A bench machine's base has two side channels, 106 mm high and 3 mm thick, whose inward flanges end 654 mm apart and whose webs are 728 mm apart inside; this member ties them at two stations and carries a deck on M5 screws at 0 and ±236 mm from the middle, level with the channels' tops. At the rear station, where the side channels end 0.5 mm short of its web, it also holds a rear panel (M4 at 0 and ±318 mm, 35 mm above and below mid-height) and lets through a 60 mm square fan centred 85 mm to one side and a 47 x 27 mm mains inlet 240 mm to the other, while cables pass at both stations, a floor sheet hangs on M4 screws at ±150 mm and one M4 earth stud is needed. The deck brings up to 350 N, half at each 168 mm from the middle, and we need 600 a year.

The load is small, but the piece must be open for fan, inlet and cables. I cut it from 3 mm S235 and fold it to a channel 106 mm high with 30 mm flanges, which welds to the sides without machining.

The flanges stop at 654 mm, between the side flanges. The web runs on to 728 mm as a tongue 88 mm high, so it reaches the side webs and stays clear of their bends. At the rear it stands 0.5 mm behind the ends of the side webs and meets them edge to edge; the weld there fills an open corner and must stay flush for the panel.

Four windows of 124 x 70 mm sit at ±85 and ±240 mm. The 60 mm fan passes with 5 mm above and below. The ribs between them take the panel's middle screws and the earth stud. Beside an outer window, 175 N of shear bends each remaining edge with 87.5 x 62 = 5,400 N mm, about 22 MPa, so the windows cost no needed strength.

All holes are in every piece, and the windows are symmetrical. One part therefore serves both stations, turned round at the rear.

The part in FreeCAD (millimetres):

```python
"""Cross channel."""

import math

import FreeCAD as App
import Part
from FreeCAD import Vector

CLEAR = {3: 3.4, 4: 4.5, 5: 5.5, 8: 9, 10: 11}
SHEET = 1.5  # covers; the inner bend radius is one thickness
UP = Vector(0, 0, 1)
DOWN = Vector(0, 0, -1)
FRONT = Vector(0, -1, 0)
BACK = Vector(0, 1, 0)


def grid(xs, ys):
    return [(x, y) for x in xs for y in ys]


def pair(half, middle=0):
    return (middle - half, middle + half)


BRIDGE_W = 740  # free width in the machine for the base with its covers
BASE_W = BRIDGE_W - 2
INNER_X, SHELL_PLAY = BASE_W / 2 - SHEET, 0.5
FRAME_X = INNER_X - SHELL_PLAY
FRAME_T, FRAME_LOW, FRAME_TOP, SIDE_FLANGE, CROSS_FLANGE = 3, 24, 130, 40, 30
FRAME_H = FRAME_TOP - FRAME_LOW
CROSS_HOLE_Y, CROSS_WINDOWS, CROSS_WINDOW = 18, (-240, -85, 85, 240), (124, 70)
DECK_HOLES = [Vector(x, y, FRAME_H / 2) for x, y in grid((-236, 0, 236), [CROSS_HOLE_Y])]
CROSS_FLOOR_HOLES = [Vector(x, y, -FRAME_H / 2) for x, y in grid(pair(150), [CROSS_HOLE_Y])]
REAR_HOLES = [Vector(x, 0, z) for x, z in grid((-318, 0, 318), pair(35))]
FRAME_EARTH = [Vector(-162, FRAME_T, 0)]


def pad(xs, ys, zs):
    """A block between the given faces."""
    return Part.makeBox(xs[1] - xs[0], ys[1] - ys[0], zs[1] - zs[0], Vector(xs[0], ys[0], zs[0]))


def hole(spots, way, d, depth):
    """Drills at the spots, going in from the face that looks along way."""
    return [Part.makeCylinder(d / 2, depth, spot, -way) for spot in spots]


def folded(width, height, t, span):
    """Sheet folded to a channel that opens towards +y; the inner bend radius is one thickness."""
    x, h = span[0], height / 2
    bend = 2 * t  # outer radius, and the distance of the bend's centre from the outer faces

    def line(y1, z1, y2, z2):
        return Part.LineSegment(Vector(x, y1, z1), Vector(x, y2, z2)).toShape()

    def corner(r, side):
        z = side * (h - bend)
        k = r * math.sqrt(0.5)
        return Part.Arc(
            Vector(x, bend, z + side * r),
            Vector(x, bend - k, z + side * k),
            Vector(x, bend - r, z),
        ).toShape()

    outline = Part.Wire([
        line(width, h, bend, h),
        corner(bend, 1),
        line(0, h - bend, 0, bend - h),
        corner(bend, -1),
        line(bend, -h, width, -h),
        line(width, -h, width, t - h),
        line(width, t - h, bend, t - h),
        corner(bend - t, -1),
        line(t, bend - h, t, h - bend),
        corner(bend - t, 1),
        line(bend, h - t, width, h - t),
        line(width, h - t, width, h),
    ])
    return Part.Face(outline).extrude(Vector(span[1] - span[0], 0, 0))


channel = folded(CROSS_FLANGE, FRAME_H, FRAME_T, pair(FRAME_X - SIDE_FLANGE))
web = pad(pair(FRAME_X - FRAME_T), (0, FRAME_T), pair(FRAME_H / 2 - 3 * FRAME_T))
body = channel.fuse(web).removeSplitter()

cuts = []
for x in CROSS_WINDOWS:
    window = pad(pair(CROSS_WINDOW[0] / 2, x), (0, FRAME_T), pair(CROSS_WINDOW[1] / 2))
    corners = [e for e in window.Edges if abs(e.Length - FRAME_T) < 1e-6]
    cuts.append(window.makeFillet(10, corners))
cuts += hole(DECK_HOLES, UP, CLEAR[5], FRAME_T)
cuts += hole(CROSS_FLOOR_HOLES, DOWN, CLEAR[4], FRAME_T)
cuts += hole(REAR_HOLES, FRONT, CLEAR[4], FRAME_T)
cuts += hole(FRAME_EARTH, BACK, 4, FRAME_T)

result = body.cut(cuts).removeSplitter()
Part.show(result)
```
